This is the fixed body of a robotic mower's cutting module. Datum: blade axis, z upward from the housing's front face, which looks down, mm.

- Chassis screws: M5 at (-5, ±69) and (-64.5, 0), seats at z 20; M4 at (56.3, ±39.2), seats at z 14.5.
- An 80.4 mm carrier moves through the front. It runs on 6 mm rods at (0, ±49.5) starting at z 3.5; one takes 190 N sideways.
- The carrier's lug, y ±15.4 from x 33 to 58 and tapering to ±4.5 at x 71.2, must stop at z 27 under 300 N.
- Lift drive, all at y 0: an 8 mm bush at x 55, a 4 mm pin at x 79.5, a pinion at x 97.
- A 15 mm locating bush at (119, 27.5), from z 3.
- A gear cover lies at z 19.5 and a rear cap at z 89. Both must hold by themselves until screwed. The cover's tower over the lift screw takes x 47 to 74.5 and y ±19.2.
- Room: 230 x 180.
- Wet grass at the front; the mower's bellows closes the gap round the carrier. 60,000 a year.

One moulding ties the chassis points and the seats of rods, lift screw and idler together, so their spacing comes from one tool. PP-GF30 takes up almost no water, which keeps that spacing steady outdoors. Walls are 2.5 mm with 0.75 degrees of draft.

Everything opens to the front or the rear. Windows in front of the four cover clips let the mould form their catches without slides. They leave a 3 mm slot on each side of a clip, open into the tray, and nothing on this part keeps wet grass out of them. The chassis's designer is asked for a closed floor under x 60 to 109 and y 49 to 64 on both sides, with foam on it that presses on the tray's front face at z 17 and is cut out round the boss at (92, ±47). Windows and slots also cut through the tray's side walls, up to z 33.3, so the floor needs a wall along each side, up to z 37, with foam that presses on the tray's side from x 60 to 109 and meets the foam on the floor.

The rod seats are 5.96 mm bores, 6.5 mm deep, for a light press. 190 N over 6 x 5.5 mm of contact is 5.8 MPa, and three ribs tie each seat to the side wall. The 88 mm mouth leaves 3.8 mm round the carrier.

Two steps end at z 27 under the lug's edges, so the 300 N stop load goes straight into the floor. Each M5 ear has a 3 mm seat inside an 8 mm deep rim, with two gussets in front. The M5 holes narrow from 5.62 to 5.51 mm, which leaves 0.5 mm for the scatter of a moulded 138 mm spacing. Holes of 5.2 mm would narrow to 5.09 mm and leave only 0.09 mm. Ribs join the gear bosses across the floor.

The model, in build123d:

```python
"""Housing."""

import functools
import math
from build123d import *

WALL = 2.5
DRAFT = 0.75
RIB_DRAFT = 0.5
CASE_DEPTH = 17.0
EDGE_R = 0.5
TRAY_FLOOR = CASE_DEPTH + WALL
RIM = 89.0
CASE_END = 132.7
TRAY_SIDE = 63.4
TRAY_KNEE = 58.0
TRAY_TAPER = 5.5
TRAY_END = TRAY_SIDE - (CASE_END - TRAY_KNEE) * math.tan(math.radians(TRAY_TAPER))
SLEEVE_HALF = [(47.7, 41.5), (38.2, 51.3, 1.5), (28, 44.6, 5), (23.6, 53.8, 2.5), (-10.8, 68.4, 56), (-39.3, 43.6, 2), (-50.4, 42.6, 0.8)]
SLEEVE_BACK = (-59.3, 0, 180)
CASE_HALF = [(CASE_END, 42.6, 6), (92, 47.7), (62.7, 38.7), (62.7, 33.5), (64.9, 30.6), (61.5, 27.3), (58.4, 30.9), (45.5, 30.3, 8)]
TRAY_HALF = [(CASE_END, TRAY_END, 7), (TRAY_KNEE, TRAY_SIDE), (4, TRAY_SIDE)]
SHELF_HALF = [(62, 50.3), (38.2, 50.3)]
CHANNEL_TOP = 79.4
CHANNEL = [(7.5, CHANNEL_TOP), (34, CHANNEL_TOP, 2), (51, CASE_DEPTH, 11), (140, CASE_DEPTH), (140, 95), (7.5, 95)]
RAIL = [(5, 20), (9, 20), (16.1, 80), (16.1, RIM), (5, RIM)]
TRAY_REAR = [(145, 25), (145, 100), (25, 100), (25, RIM), (41.5, RIM, 9), (55.7, 39), (113, 38, 4), (121, 27, 6), (128, 25)]
RAIL_ROOM = {30: [(5.4, 54), (8, 54), (8, 59.8), (7.8, 59.8), (5.4, 58.8)], 92: [(4.8, 54), (14.7, 54), (14.7, 62.1), (12, 62.1), (4.8, 59.4)]}  # sections by z
FENCE = [(42.7, 19.6), (46.3, 19.6), (46.3, 42), (42.7, 42)]
FENCE_TIE = [(42.9, 39.5), (46.1, 41.8), (38.5, 49.6), (36, 47)]
FENCE_TIE_TOP = 60.0
CORNER = [(-21, 45), (-21, 62.3), (-54, 52.6, 14), (-62, 34, 3), (-50, 27)]
CORNER_Z = 80.0
MOUTH_D, MOUTH_STEP_D, MOUTH_STEP, MOUTH_LIP = 88.0, 94.4, 0.8, 4.0
EAR_Z, EAR_PLATE, EAR_DEPTH, EAR_R, EAR_HOLE = 20.0, 3.0, 8.0, 11.5, 5.62  # the draft leaves 5.5 at the hole's narrow end
EAR_EDGE_R, EAR_FLARE, EAR_FOOT = 1.0, 1.8, 5.6
SIDE_EAR, END_EAR = (-5, 69), (-64.5, 0)
SIDE_EAR_CUP = [(-13.8, 60.7, 8), (4.2, 60.7, 2), (4.2, 78, 8.8), (-13.8, 78, 8.8)]
END_EAR_CUP = [(-57.5, -9, 2), (-57.5, 9, 2), (-73.5, 9, 8.8), (-73.5, -9, 8.8)]
GUSSET_SPAN, GUSSET_T = 14.0, 2.0
EAR_BASE = [(-22, 50), (0, 50), (0, 64), (-22, 64, 1)]
EAR_GROOVE = [(-24, 63.9), (-11, 63.9, 5), (-4, 61.2, 6), (2.5, 61.2, 6), (8.4, 63.4), (8.4, 85), (-24, 85)]
END_EAR_RELIEF = [(-57.2, -14), (-57.2, 14), (-80, 14), (-80, -14)]
EAR_BASE_ROOM = [(-19.4, 50), (-12.5, 50), (-12.5, 61), (-19.4, 61)]
TAB = [(-49, 38.8), (-49, 42.2), (-59, 42.2, 1.5), (-59, 38.8, 1.5)]
TAB_Z = (13.0, 18.0)
TAB_RELIEF = [(-53.3, 38.2), (-53.3, 42.9), (-66, 42.9), (-66, 38.2)]
MOUNT, MOUNT_D, MOUNT_HOLE, MOUNT_Z = (56.3, 39.2), 8.5, 4.5, 14.5
BUMP = (92, 47)
BUMP_D = 8.4
PEG_D = 3.8
WELLS, WELL_D, WELL_POST = [(78.5, 30), (78.5, -30), (124.8, -14)], 7.2, 11.6
SOCKET, SOCKET_MOUTH, SOCKET_POST, SOCKET_Z = (119, 27.5), 16.0, 19.6, 3.0
SOCKET_BUSH = (12.0, 15.0, 12.0)
CLIPS, CLIP_W, CLIP_SLOT, CLIP_ROOT, CLIP_WINDOW, CLIP_BARB = (71.0, 98.0), 8.4, 3.0, 33.3, 6.8, 1.6
CATCH_GAP = 0.3
CLIP_T, CLIP_RAMP, CLIP_RAMP_LENGTH = 1.7, 15.0, 3.0
HOOK_X = 21.5
HOOK_W = 6.4
HOOK_T = 1.8
HOOK_Y = TRAY_SIDE - WALL + 0.9
CAP_SCREW = (-43, 49)
FLOOR_RIB_T, FLOOR_RIB_TOP = 1.6, 6.5
ST_PILOT = 2.3
ST_CLEAR = 3.3
ST_BOSS = 6.6
PLASTIC_FIT = 0.08  # the interference of steel and bronze in a moulded seat; pins, rods and sleeves of 6 and under get half
ROD_D = 6.0
ROD_Y = 49.5
ROD_Z = 3.5
ROD_BOSS_D = 10.6
ROD_BOSS_TOP = 10.0
RODS = [(0, ROD_Y), (0, -ROD_Y)]
LOWER = 19.0
LOWER_STOP = [(42.9, 13.2), (46.1, 13.2), (46.1, 21), (42.9, 21)]
LUG_Z = 46.0
MODULE = 1.0
PINION_TEETH, IDLER_TEETH, WHEEL_TEETH = 14, 21, 28
SCREW_X = 55.0
IDLER_X = SCREW_X + MODULE * (WHEEL_TEETH + IDLER_TEETH) / 2
PINION_X = IDLER_X + MODULE * (IDLER_TEETH + PINION_TEETH) / 2
GEAR_Z = 9.9
BUSH_OD = 8.0
BUSH_FLANGE = 11.0
BUSH_FLANGE_T = 1.0
WASHER = (5.3, 10.0, 1.0)
LOWER_BUSH_Z = 7.4
SEAT_Z = LOWER_BUSH_Z + BUSH_FLANGE_T + WASHER[2]
DOWEL_D = 4.0
OUTPUT_D = 4.0
COVER_TOP = TRAY_FLOOR + WALL
TOWER_SCREW = (SCREW_X - 1.5, 23.1)  # in line with the lift screw's thrust


def slope(degrees):
    return math.tan(math.radians(degrees))


def both(half, middle=None):
    """A whole outline from the half with y > 0."""
    return [*half, *([middle] if middle else []), *[(c[0], -c[1], *c[2:]) for c in reversed(half)]]


def rect(x0, y0, x1, y1, radius=0):
    return [(x0, y0, radius), (x1, y0, radius), (x1, y1, radius), (x0, y1, radius)]


def outline(corners, grow=0.0, plane=Plane.XY):
    """The face inside the corners, with its sides moved out by grow."""
    points, ends = [Vector(c[0], c[1]) for c in corners], []
    for k, corner in enumerate(corners):
        u, v = (points[k] - points[k - 1]).normalized(), (points[(k + 1) % len(points)] - points[k]).normalized()
        turn = math.atan2(u.cross(v).Z, u.dot(v))
        apex = points[k] + Vector(u.Y + v.Y, -u.X - v.X) * (grow / (1 + u.dot(v)))
        if len(corner) > 2 and corner[2]:
            radius = max(corner[2] + (grow if turn > 0 else -grow), 0.3)
            reach = radius * math.tan(abs(turn) / 2)
            ends.append((apex - u * reach, apex + (v - u).normalized() * radius * (1 / math.cos(turn / 2) - 1), apex + v * reach))
        else:
            ends.append((apex,))
    edges = []
    for k, end in enumerate(ends):
        edges.append(Edge.make_line(ends[k - 1][-1], end[0]))
        if len(end) == 3:
            edges.append(Edge.make_three_point_arc(*end))
    return plane * Face(Wire(edges))


def drafted(corners, z0, z1, angle=DRAFT, inset=0.0, base=None):
    """Two sections for a loft. The outline is true at base (z0 if left out) and grows with z by angle."""
    return [outline(corners, (z - (z0 if base is None else base)) * slope(angle) - inset, Plane.XY.offset(z)) for z in (z0, z1)]


def post(at, d, z0, z1, angle=0.0):
    """A round boss or hole of diameter d at z0, which widens toward z1 by angle."""
    plane, height = Plane((*at, z0), z_dir=(0, 0, 1 if z1 > z0 else -1)), abs(z1 - z0)
    return Solid.make_cone(d / 2, d / 2 + height * slope(angle), height, plane) if angle else Solid.make_cylinder(d / 2, height, plane)


def lead_in(at, d, z, way, size=0.4):
    """The chamfer at the mouth z of a hole that opens toward way."""
    return post(at, d - 0.2, z - way * (size + 0.1), z + way * 0.01, 45)


def profile(points):
    """A half section (radius, z) for a revolve, or an outline (x, z) seen along Y."""
    return outline(points, plane=Plane.XZ)


def upper_half(shape):
    return shape.split(Plane.XZ, Keep.BOTTOM)


SLEEVE = both(SLEEVE_HALF, SLEEVE_BACK)
FRONT = both(CASE_HALF + SLEEVE_HALF, SLEEVE_BACK)
EAR = [(-EAR_R, -14), (EAR_R, -14), (EAR_R, EAR_R, EAR_R - 0.2), (-EAR_R, EAR_R, EAR_R - 0.2)]
FLARED_EAR = [EAR[0], (EAR_R + EAR_FLARE, -14), (EAR_R + EAR_FLARE, -EAR_FOOT), (EAR_R, EAR_FLARE - EAR_FOOT + 1, 5), *EAR[2:]]
EARS = [(Location((*SIDE_EAR, 0)), FLARED_EAR), (Location((*END_EAR, 0), (0, 0, 90)), EAR)]
CLIP_PLACES = [Location((x, TRAY_SIDE - (x - TRAY_KNEE) * slope(TRAY_TAPER), 0), (0, 0, -TRAY_TAPER)) for x in CLIPS]
HOOK_Z = COVER_TOP + CATCH_GAP


def rounded_front(sections, radius):
    """A loft with the edges of its front face rounded."""
    with BuildPart() as body:
        loft(sections, ruled=True)
        if radius:
            fillet(body.edges().group_by(Axis.Z)[0], radius)
    return body.part


def housing_shape(inset):
    """Gear case, sleeve, tray and rear corner as one closed shape: the outside, or with an inset the room in it."""
    top = RIM + inset
    with BuildPart() as shape:
        with BuildPart() as tray:
            loft(drafted(both(TRAY_HALF), CASE_DEPTH + inset, top, inset=inset, base=0), ruled=True)
            with BuildPart(mode=Mode.INTERSECT):
                extrude(outline(CHANNEL, -inset, Plane.XZ), 80, both=True)
                if not inset:
                    extrude(profile(RAIL), 80, both=True)
                loft(drafted(both(SHELF_HALF), CASE_DEPTH + inset, top, inset=inset, base=0), ruled=True)
        add(rounded_front(drafted(FRONT, inset, CASE_DEPTH + inset, inset=inset, base=0), 0 if inset else EDGE_R))
        loft(drafted(SLEEVE, CASE_DEPTH + inset, top, inset=inset, base=0), ruled=True)
        loft(drafted(CORNER, CORNER_Z + inset, top, inset=inset), ruled=True)
    return shape.part


@functools.cache
def housing_body():
    """All that the housing's front shows, carried through to the rim."""
    with BuildPart() as body:
        add(housing_shape(0))
        for place, ear in EARS:
            add(rounded_front([place * face for face in drafted(ear, EAR_Z, RIM)], EAR_EDGE_R))
            for u in (-GUSSET_SPAN / 2, GUSSET_SPAN / 2):
                toe = outline(rect(u - GUSSET_T / 2 + 0.25, -14, u + GUSSET_T / 2 - 0.25, -11.5), plane=Plane.XY.offset(1))
                root = outline(rect(u - GUSSET_T / 2, -14, u + GUSSET_T / 2, -1), plane=Plane.XY.offset(EAR_Z + 0.5))
                loft([place * toe, place * root], ruled=True)
        loft(drafted(EAR_BASE, EAR_Z, RIM), ruled=True)
        loft(drafted(TAB, TAB_Z[0], RIM, RIB_DRAFT), ruled=True)
        add(post(MOUNT, MOUNT_D, CASE_DEPTH + 1, MOUNT_Z, -3))
        add(Pos(*BUMP) * Solid.revolve(profile([(0, 0), (BUMP_D / 2, 0, 1.5), (BUMP_D / 2 + 0.3, CASE_DEPTH + 1), (0, CASE_DEPTH + 1)]), 360, Axis.Z))
        add(upper_half(body.part), mode=Mode.REPLACE)
        mirror(about=Plane.XZ)
    return body.part


@functools.cache
def housing_openings():
    """The mouth, wells, slots and windows that open to the front."""
    with BuildPart() as openings:
        for place in CLIP_PLACES:
            half = CLIP_W / 2 + CLIP_SLOT
            loft([place * face for face in drafted(rect(-half, -CLIP_WINDOW, half, 2), CASE_DEPTH - 0.5, HOOK_Z, -DRAFT)], ruled=True)
            for u in (-half + 0.1, CLIP_W / 2):
                loft([place * face for face in drafted(rect(u, -WALL - CLIP_BARB - 0.4, u + CLIP_SLOT - 0.1, 1.8), HOOK_Z, CLIP_ROOT, -DRAFT)], ruled=True)
        loft(drafted(rect(HOOK_X - HOOK_W / 2 - 1, HOOK_Y - HOOK_T - 2, HOOK_X + HOOK_W / 2 + 1, HOOK_Y + 0.1), CHANNEL_TOP - 0.1, CHANNEL_TOP + WALL + 0.1, -1), ruled=True)
        add([post(SIDE_EAR, EAR_HOLE, EAR_Z - 0.1, EAR_Z + EAR_PLATE + 0.1, -1), post(MOUNT, MOUNT_HOLE, MOUNT_Z - 0.1, TRAY_FLOOR + 0.1, -1)])
        mirror(about=Plane.XZ)
        add(post(END_EAR, EAR_HOLE, EAR_Z - 0.1, EAR_Z + EAR_PLATE + 0.1, -1))
        mouth, step = MOUTH_D / 2, MOUTH_STEP_D / 2
        revolve(profile([(0, -1), (step + 0.1, -1), (step, MOUTH_STEP + 0.4), (step - 1.2, MOUTH_STEP + 0.4), (step - 1.4, MOUTH_STEP), (mouth + 0.6, MOUTH_STEP),
                         (mouth + 0.1, MOUTH_STEP + 0.5), (mouth, MOUTH_LIP + 0.1), (0, MOUTH_LIP + 0.1)]))
        for well in WELLS:
            add([post(well, WELL_D, -0.1, CASE_DEPTH, -DRAFT), post(well, ST_CLEAR, CASE_DEPTH, TRAY_FLOOR + 0.1, -1)])
        bore = SOCKET_BUSH[0] / 2 + 0.1
        add(Pos(*SOCKET) * Solid.revolve(profile([(0, -0.1), (SOCKET_MOUTH / 2 + 0.1, -0.1), (bore + 0.1, 1.8), (bore, SOCKET_Z + 0.1), (0, SOCKET_Z + 0.1)]), 360, Axis.Z))
    return openings.part


def floor_rib(a, b, top=FLOOR_RIB_TOP):
    way = Vector(*b) - Vector(*a)
    place = Location((*a, 0), (0, 0, math.degrees(math.atan2(way.Y, way.X))))
    return [place * face for face in drafted(rect(0, -FLOOR_RIB_T / 2, way.length, FLOOR_RIB_T / 2), 1, top, -1)]


def housing_room():
    """The inside, less its posts and ribs."""
    with BuildPart() as room:
        add(housing_shape(WALL))
        loft(drafted(EAR_BASE_ROOM, EAR_Z + WALL, RIM + 1, RIB_DRAFT), ruled=True)
        loft([outline(corners, plane=Plane.XY.offset(z)) for z, corners in RAIL_ROOM.items()], ruled=True)
        add([post((0, 0), MOUTH_STEP_D + 1.6, 1, MOUTH_LIP, -10), post(RODS[0], ROD_BOSS_D, 1, ROD_BOSS_TOP, -1)], mode=Mode.SUBTRACT)
        for x in (-EAR_R, 0, EAR_R):
            loft(floor_rib(RODS[0], (x, TRAY_SIDE), ROD_BOSS_TOP - 0.5), ruled=True, mode=Mode.SUBTRACT)
        add([post(RODS[0], ROD_D - PLASTIC_FIT / 2, ROD_Z, ROD_BOSS_TOP + 0.1), lead_in(RODS[0], ROD_D, ROD_BOSS_TOP, 1)])
        add([post(BUMP, BUMP_D, 1, TRAY_FLOOR, -DRAFT), post(CAP_SCREW, ST_BOSS, CORNER_Z + 1, RIM, -DRAFT)], mode=Mode.SUBTRACT)
        loft(floor_rib((SCREW_X, 0), TOWER_SCREW), ruled=True, mode=Mode.SUBTRACT)
        add(post(TOWER_SCREW, ST_BOSS + 0.6, 1, TRAY_FLOOR, -DRAFT), mode=Mode.SUBTRACT)
        add(post(TOWER_SCREW, ST_PILOT + 0.05, TRAY_FLOOR + 0.1, WALL, -RIB_DRAFT))
        add([post(BUMP, PEG_D + 0.3, TRAY_FLOOR + 0.1, WALL, -RIB_DRAFT), lead_in(BUMP, PEG_D + 0.3, TRAY_FLOOR, 1), post(CAP_SCREW, ST_PILOT, RIM + 0.1, CORNER_Z + 1.3)])
        wall = -WALL + HOOK_Z * slope(DRAFT)
        tip, back = wall - CLIP_BARB, wall + WALL - CLIP_T + 0.3
        knee, knee_z = tip + CLIP_RAMP_LENGTH * slope(CLIP_RAMP), HOOK_Z + 0.5 + CLIP_RAMP_LENGTH
        barb = [(tip, HOOK_Z), (back, HOOK_Z), (back, knee_z + back - knee), (knee, knee_z), (tip + 0.02, HOOK_Z + 0.5)]
        for place in CLIP_PLACES:
            loft([place * face for face in drafted(rect(-CLIP_W / 2, -WALL - 1, CLIP_W / 2, -CLIP_T), HOOK_Z + 1, RIM / 2, base=0)], ruled=True)
            extrude(place * outline(barb, plane=Plane.YZ), CLIP_W / 2 + 0.8, both=True, mode=Mode.SUBTRACT)
        add(upper_half(room.part), mode=Mode.REPLACE)
        mirror(about=Plane.XZ)
        screw, idler, pinion = (SCREW_X, 0), (IDLER_X, 0), (PINION_X, 0)
        for a, b in [(screw, (CASE_END, 0)), (idler, WELLS[0]), (idler, WELLS[1]), (pinion, SOCKET), (pinion, (PINION_X + 20, -45))]:
            loft(floor_rib(a, b), ruled=True, mode=Mode.SUBTRACT)
        loft(drafted(rect(WELLS[2][0], WELLS[2][1] - 3.5, CASE_END, WELLS[2][1] + 3.5), 1, TRAY_FLOOR, -DRAFT), ruled=True, mode=Mode.SUBTRACT)
        socket_top = SOCKET_Z + SOCKET_BUSH[2] + 0.5
        add([post(well, WELL_POST, 1, TRAY_FLOOR, -DRAFT) for well in WELLS], mode=Mode.SUBTRACT)
        add([post(SOCKET, SOCKET_POST, 1, socket_top, -DRAFT), post(screw, BUSH_FLANGE + 3.2, 1, SEAT_Z, -1), post(idler, DOWEL_D + 4, 1, GEAR_Z - 0.1, -1)], mode=Mode.SUBTRACT)
        # A collar round the lower bush centres the thrust washer; a ring under the pinion keeps it on its shaft
        add(post(screw, BUSH_FLANGE + 0.2, LOWER_BUSH_Z, SEAT_Z + 0.1, 1))
        add(post(pinion, OUTPUT_D + 4.6, 1, GEAR_Z - 0.5, -1), mode=Mode.SUBTRACT)
        add(post(pinion, OUTPUT_D + 1, GEAR_Z, WALL, -1))
        seats = [(SOCKET, SOCKET_BUSH[1] - PLASTIC_FIT, SOCKET_Z, socket_top), (screw, BUSH_OD - PLASTIC_FIT, WALL, LOWER_BUSH_Z), (idler, DOWEL_D - PLASTIC_FIT / 2, WALL, GEAR_Z - 0.1)]
        for at, d, floor, mouth in seats:
            add([post(at, d, floor, mouth + 0.1), lead_in(at, d, mouth, 1)])
    return room.part


@functools.cache
def make_housing():
    ear_back = EAR_Z + EAR_DEPTH
    with BuildPart() as housing:
        add(housing_body())
        add(housing_room(), mode=Mode.SUBTRACT)
        extrude(profile(TRAY_REAR), 80, both=True, mode=Mode.SUBTRACT)
        # Reliefs behind the ears and tabs
        with BuildPart(mode=Mode.SUBTRACT):
            loft(drafted(EAR_GROOVE, ear_back, RIM + 1), ruled=True)
            loft(drafted(TAB_RELIEF, TAB_Z[1], RIM + 1, RIB_DRAFT), ruled=True)
            loft(drafted(SIDE_EAR_CUP, EAR_Z + EAR_PLATE, RIM + 1, RIB_DRAFT), ruled=True)
            mirror(about=Plane.XZ)
            loft(drafted(END_EAR_RELIEF, ear_back, RIM + 1, RIB_DRAFT), ruled=True)
            loft(drafted(END_EAR_CUP, EAR_Z + EAR_PLATE, ear_back + 1, RIB_DRAFT), ruled=True)
        # The sleeve's wall toward the gear case, open for the tower; its two steps stop the carrier's lug
        with BuildPart():
            loft(drafted(FENCE, WALL - 0.5, RIM, -RIB_DRAFT), ruled=True)
            loft(drafted(LOWER_STOP, WALL - 0.5, LUG_Z - LOWER, -RIB_DRAFT), ruled=True)
            loft(drafted(FENCE_TIE, WALL - 0.5, FENCE_TIE_TOP, -RIB_DRAFT), ruled=True)
            mirror(about=Plane.XZ)
        add(housing_openings(), mode=Mode.SUBTRACT)
    return housing.part


result = make_housing()
```
